- Cold cathode of a helium-neon laser tube: takes up a 3.5 mA discharge over a large, even surface.
- Datum: tube axis, and the inner face of the bulb's front wall at z = 0, with z running backward.
- Bulb: glass, 32 mm bore, which varies from piece to piece. Its front corner has a 2 mm radius.
- The discharge enters the bulb at z 10.
- Supply lead: a 1 mm nickel wire parallel to the axis at radius 15 mm. It starts at z 47 and runs backward. A getter sits on it from z 65.
- A sprung wire hoop at z 28 presses outward, toward the glass, and can hold the cathode in place.
- A heated rod, 13.2 mm across, runs through the middle and must stay clear.
- Helium and neon at 4 mbar; baked at 200 °C. Nothing may give off gas.
- Make 2,000 a year.

A low current density needs area, and the bulb's wall offers the most. The cathode is therefore a sleeve that lines it, 60 mm long, from the end of the corner radius at z 2 to z 62, short of the getter. Its inner face is about 56 cm², so 3.5 mA gives 0.06 mA/cm².

Aluminium 1050, cleaned and oxidised, suits a cold cathode. Sheet 0.5 mm thick is cut flat and rolled through 345°. The seam stays open, so the hoop can press the sleeve against any bulb within the glass's variation. A 200 °C bake lengthens its circumference by about 0.4 mm more than the glass; some 2.5 mm remains open for that.

One edge is curled inward through 270° to a 1 mm eye. The lead lies in it over 15 mm and is crimped, so the connection needs no extra piece and no flux. The curl reaches in only to radius 14 mm, well clear of the rod.

The part in CadQuery (millimetres):

```python
"""Cathode. A sleeve with an open seam that lines the bulb; one edge is curled round its lead.

Here z = 0 is the sleeve's rear end, which lies at z 62 in the bulb, and z runs forward.
"""

import math

import cadquery as cq

BULB_R = 18
GLASS = 2
CATHODE_L = 60
CATHODE_T = 0.5
CATHODE_ROLL = 345
CATHODE_CURL = 270
CATHODE_R = BULB_R - GLASS - CATHODE_T
PIN_D = 1


def polar(radius, angle, center=(0, 0)):
    a = math.radians(angle)
    return (center[0] + radius * math.cos(a), center[1] + radius * math.sin(a))


outer_r = CATHODE_R + CATHODE_T
pin_r = PIN_D / 2
curl_r = pin_r + CATHODE_T
pin = (-CATHODE_R + pin_r, CATHODE_T)

roll_mid, roll_end = 180 + CATHODE_ROLL / 2, 180 + CATHODE_ROLL
curl_mid, curl_end = 180 - CATHODE_CURL / 2, 180 - CATHODE_CURL

cathode = (
    cq.Workplane("XY")
    .moveTo(*polar(outer_r, roll_end))
    .threePointArc(polar(outer_r, roll_mid), (-outer_r, 0))
    .lineTo(-outer_r, CATHODE_T)
    .threePointArc(polar(curl_r, curl_mid, pin), polar(curl_r, curl_end, pin))
    .lineTo(*polar(pin_r, curl_end, pin))
    .threePointArc(polar(pin_r, curl_mid, pin), (-CATHODE_R, CATHODE_T))
    .lineTo(-CATHODE_R, 0)
    .threePointArc(polar(CATHODE_R, roll_mid), polar(CATHODE_R, roll_end))
    .close()
    .extrude(CATHODE_L)
)

result = cathode
```
